A bus plug takes its current from busbar tabs 6.35 mm thick, each gripped between two sprung contacts that share 600 A; one such contact is wanted, 3,600 a year. It lies on the flat side of a conductor 6 mm thick and 50 mm high, centred on the tab, with two 6.2 mm holes 26 mm apart; counted from those holes, the conductor runs on for 68 mm, the tab begins at 70 mm, and an insulating tunnel 27 mm wide and 54 high reaches from 24 mm before them to 115 mm past them, and should overhang the bare metal by about 12 mm at both ends. The contact should press on the tab with about 110 N, helped by a separate steel leaf that pushes with 60 N at 70 mm, and must still touch a tab that sits 1 mm off centre.

Current and spring travel pull against each other here: thick copper carries more but bends less. I take ETP copper 50 x 3 mm, laser cut, bent, tumbled and silvered.

A 3 mm slot from the tip to about 16 mm short of the holes splits it into two tines of 23.5 mm, so each finds its own contact on the tab. They leave 141 mm², or 300 / 141 = 2.1 A/mm².

Two slight bends form a ridge 90 mm past the holes, which stands 1.15 mm inside the conductor's face. The tab lifts it 1.3 mm, and a tab 1 mm off centre still lifts the slacker side 0.3 mm. The copper alone gives 3 × 117,000 × 106 × 1.3 / 90³ = 66 N; the steel leaf supplies the rest.

Beyond the ridge the tip flares out, so a pair opens to about 11 mm and finds the tab. The tip ends 103 mm past the holes, which leaves the 12 mm of tunnel.

The model, in CadQuery:

```python
"""Finger. Y counts toward the tab from the square end, 12 mm before the holes; X counts from the conductor's face."""

import math

import cadquery as cq

BAR_H = 50
RIVET_PITCH = 26
FINGER_T = 3
FINGER_RIVET_Y = 12


def strip(points, thickness, radius=None):
    """Section of bent sheet along its middle line; the inside radius is one thickness unless given."""
    bend_r = (radius or thickness) + thickness / 2
    pts = [cq.Vector(*p) for p in points]
    dirs = [(b - a).normalized() for a, b in zip(pts, pts[1:])]

    # ends of the straight runs, each with its direction
    stations = [(pts[0], dirs[0])]
    for p, d1, d2 in zip(pts[1:-1], dirs, dirs[1:]):
        setback = bend_r * math.tan(d1.getAngle(d2) / 2)
        stations += [(p - d1 * setback, d1), (p + d2 * setback, d2)]
    stations.append((pts[-1], dirs[-1]))

    h = thickness / 2
    right = [(p.x + d.y * h, p.y - d.x * h) for p, d in stations]
    left = [(p.x - d.y * h, p.y + d.x * h) for p, d in stations]

    section = cq.Workplane("XY").moveTo(*left[0])
    for side in (right, left[::-1]):
        section = section.lineTo(*side[0])
        for line_end, arc_end in zip(side[1:-1:2], side[2:-1:2]):
            section = section.lineTo(*line_end).tangentArcPoint(arc_end, relative=False)
        section = section.lineTo(*side[-1])
    return section.close()


def pierce(body, plane, points, d, reach=7):
    return body.cut(
        cq.Workplane(plane).pushPoints(points).circle(d / 2).extrude(reach, both=True)
    )


x = FINGER_T / 2
finger = strip(
    [(x, 0), (x, 86), (x - 1.2, 102), (x + 2.4, 115)], FINGER_T
).extrude(BAR_H / 2, both=True)
finger = finger.cut(
    cq.Workplane("YZ").center(80, 0).slot2D(100 + 3, 3).extrude(12, both=True)
)
finger = pierce(
    finger, "YZ", [(FINGER_RIVET_Y, s * RIVET_PITCH / 2) for s in (1, -1)], 6.2
)

result = finger
```
